We need the floor plate for the fixed front part of a small indoor robot, 2,000 a year, under 300 g. Datum: chassis centre, x right, y forward, mm.

- Six M3 posts on top: x ±65, y −35.5, 53.5, 132.
- Two motor brackets below: M3 at x ±32.5 and ±56.5, y 77 and 109. Their bends start at x ±61.5. Wheels of 60 diameter stand outboard at y 93.
- Hinge block on top, foot 30 × 25: M4 at x ±10, y −33 and −18. It brings in 61 N upward, acting at y −93.
- Controller board, M3: (−21.5, 54.6), (−22.8, 6.4), (29.3, 39.4), (29.3, 11.5).
- A rear plate, 100 wide up to y −43.5 and 123 wide up to −59.5, rolls 8.2° about an axis 9 above our top face.

Follow the top deck's outline: 213 wide to y 134.5, then R300 curves to an 82 wide nose at y 150. Buyers want openings for cables and sensors.

The hinge sets the thickness. At the front edge of its block it bends the plate with 61 N × 80 mm = 4.9 N m. Even if only the block's 30 mm width carried that, 2.5 mm 6061-T6 would see 156 MPa, well under its yield of about 275. The plate weighs about 220 g; steel of this thickness would weigh over 600 g.

It is laser-cut and powder-coated, as 2,000 a year don't justify a blanking die for this many openings.

The wheel cutouts start at x ±61.5, so the edge stays off the bracket bends. They are 67 mm long, which leaves at least 3.5 mm at each end of the wheel. At the rear, a notch 106 mm wide takes the moving plate. At full roll that plate's lower edge moves from 50 to 51.1 mm, so nearly 2 mm stays free. The inner corners have 1.5 mm radii. Post and bracket holes are 3.4 mm, hinge holes 4.5 and board holes 3.2, to take up position errors. A round port, oblong holes and 3 mm slots serve the buyer.

The part in build123d (millimetres):

```python
"""Lower deck."""

from build123d import *

axle_y = 93
deck_t = 2.5
deck_length, deck_width = 300, 213
side_length, nose_width, bow_r = 269, 82, 300
corner_r, cutout_r = 0.5, 1.5
m3_hole, m4_hole, spare_hole, slot_w = 3.4, 4.5, 3.2, 3
post_x, post_ys = 65, (-132, -35.5, 53.5, 132)
corner_holes, corner_y = (82, 97), 130
end_slot_y, end_slots = 141.5, ((-40.5, 22.5), (0, 32), (40.5, 22.5))
side_slot_x, side_slot_ys, side_slot_length = 97, (-29.5, 1, 31.5), 18
port_y, port_d = 31.5, 20
oblong, oblong_x, oblong_y = (26, 10), 64.5, 26.5
cross_oblong_offset = 28
uno_holes = ((-24.1, 0), (24.1, 1.3), (-8.9, -50.8), (19, -50.8))      # Arduino Uno R3 mounting pattern
uno_lower_at = (-21.5, 30.5)
lower_spares = ((30.5, 52), (23, 73), (23, 114))
motor_spare = (43, 86.5)
cutout_x, cutout_length = 61.5, 67                   # the edge clears the bend of a motor bracket
swing_gap = 3
notch_x = 53
notch_y = -40
block_holes = (20, 15)
front_block_y = -25.5
foot_holes_x = (32.5, 56.5)
foot_holes_y = 16


def both_sides(*points):
    return [(side * x, y) for x, y in points for side in (1, -1)]


def deck_outline():
    x, y = deck_width / 2, side_length / 2
    with BuildSketch() as outline:
        with BuildLine():
            Line((0, deck_length / 2), (nose_width / 2, deck_length / 2))
            RadiusArc((nose_width / 2, deck_length / 2), (x, y), bow_r)
            Line((x, y), (x, 0))
            mirror(about=Plane.XZ)
            mirror(about=Plane.YZ)
        make_face()
        fillet(outline.vertices().filter_by(lambda v: abs(v.X) > x - 1 and abs(v.Y) > 1), corner_r)
    return outline.sketch


def end_openings(end):
    """Slots and holes along the front (1) or rear (-1) end of a deck."""
    with BuildSketch() as openings:
        for x, length in end_slots:
            with Locations((x, end * end_slot_y)):
                SlotOverall(length, slot_w)
        with Locations(both_sides(*[(x, end * corner_y) for x in corner_holes])):
            Circle(spare_hole / 2)
        with Locations(both_sides((post_x, end * post_ys[-1]))):
            Circle(m3_hole / 2)
    return openings.sketch


def middle_openings():
    """Cable ports, side slots and post holes that both decks have."""
    with BuildSketch() as openings:
        with Locations((0, port_y)):
            Circle(port_d / 2)
        with Locations(both_sides((oblong_x, oblong_y))):
            SlotOverall(*oblong, rotation=90)
        with Locations(both_sides(*[(side_slot_x, y) for y in side_slot_ys])):
            SlotOverall(side_slot_length, slot_w, rotation=90)
        with Locations(both_sides(*[(post_x, y) for y in post_ys[1:3]])):
            Circle(m3_hole / 2)
    return openings.sketch


def foot_points(y):
    return [(x, y + way * foot_holes_y) for x in foot_holes_x for way in (1, -1)]


def block_points(y):
    return both_sides(*[(block_holes[0] / 2, y + way * block_holes[1] / 2) for way in (1, -1)])


def axle_openings(end, block_y):
    """Holes for two motor brackets and one pivot block."""
    with BuildSketch() as openings:
        with Locations(both_sides(*foot_points(end * axle_y))):
            Circle(m3_hole / 2)
        with Locations(both_sides((motor_spare[0], end * motor_spare[1]))):
            Circle(spare_hole / 2)
        with Locations(block_points(block_y)):
            Circle(m4_hole / 2)
    return openings.sketch


wing_y, ear_y = axle_y - cutout_length / 2, axle_y + cutout_length / 2
with BuildPart() as deck:
    with BuildSketch() as plan:
        add(deck_outline())
        with Locations(both_sides((cutout_x + deck_width / 2, axle_y))):
            Rectangle(deck_width, cutout_length, mode=Mode.SUBTRACT)
        with Locations((0, swing_gap - wing_y)):
            Rectangle(2 * deck_width, deck_length, align=(Align.CENTER, Align.MAX), mode=Mode.SUBTRACT)
        with Locations((0, notch_y)):
            Rectangle(2 * notch_x, deck_length, align=(Align.CENTER, Align.MAX), mode=Mode.SUBTRACT)
        fillet(plan.vertices().filter_by(lambda v: round(v.Y, 1) in (ear_y, wing_y, notch_y, swing_gap - wing_y)), cutout_r)
        add([end_openings(1), middle_openings(), axle_openings(1, front_block_y)], mode=Mode.SUBTRACT)
        with Locations((0, port_y - cross_oblong_offset), (0, port_y + cross_oblong_offset)):
            SlotOverall(*oblong, mode=Mode.SUBTRACT)
        with Locations([(uno_lower_at[0] - y, uno_lower_at[1] - x) for x, y in uno_holes] + both_sides(*lower_spares)):
            Circle(spare_hole / 2, mode=Mode.SUBTRACT)
    extrude(amount=deck_t)

result = deck.part
```
